Two 1.5 mm sheet lids meet edge to edge over a chain guard, and in the middle of the span nothing supports the seam. A piece underneath must keep the two edges level. Each lid has one hole for an M4 screw on the guard's centre line: one is 52 mm in front of the seam, the other 58 mm behind it. The screws are 6 mm long and go in from above, and no one can hold a nut below. Near the front hole a bracket lies 7 mm under the lids' lower face. There is no load but a hand on the lids, in a dusty and sometimes wet place. Two a year are wanted.

The piece has to bridge the seam and also be the nut for both screws. I make it a flat strap of 3 mm aluminium 5052-H32, twice as thick as the lids, so it can hold their edges in line.

Its two M4 threads are 110 mm apart. In 3 mm an M4 thread has about four turns, enough for screws that only clamp sheet. The screw reaches 4.5 mm below the lid, so it fills the thread and still clears the bracket at 7 mm.

The strap is 20 mm wide with round ends, 130 mm long overall, which leaves 8 mm of metal beside each thread. The laser cuts the outline, and the threads are drilled and tapped in a jig. It is tumbled to take off the sharp edges, then anodised with its threads masked.

The model, in OpenSCAD:

```openscad
// Lid strap. x runs rearward with the lids' seam at x = 42, and the lids lie on its top face, z = 3.

$fn = 96;
eps = 0.01;

LID_MIDDLE_SCREWS = [[-10, 0], [100, 0]];
LID_STRAP_W = 20;  // these two screws hold a strap that keeps the lids level at their seam
LID_STRAP_T = 3;

// Cylinders along z.
module rod(d, z0, z1, places = [[0, 0]]) {
    for (p = places)
        translate([p[0], p[1], z0])
            cylinder(d = d, h = z1 - z0);
}

difference() {
    hull()
        rod(LID_STRAP_W, 0, LID_STRAP_T, LID_MIDDLE_SCREWS);
    rod(4, -eps, LID_STRAP_T + eps, LID_MIDDLE_SCREWS);  // M4
}
```
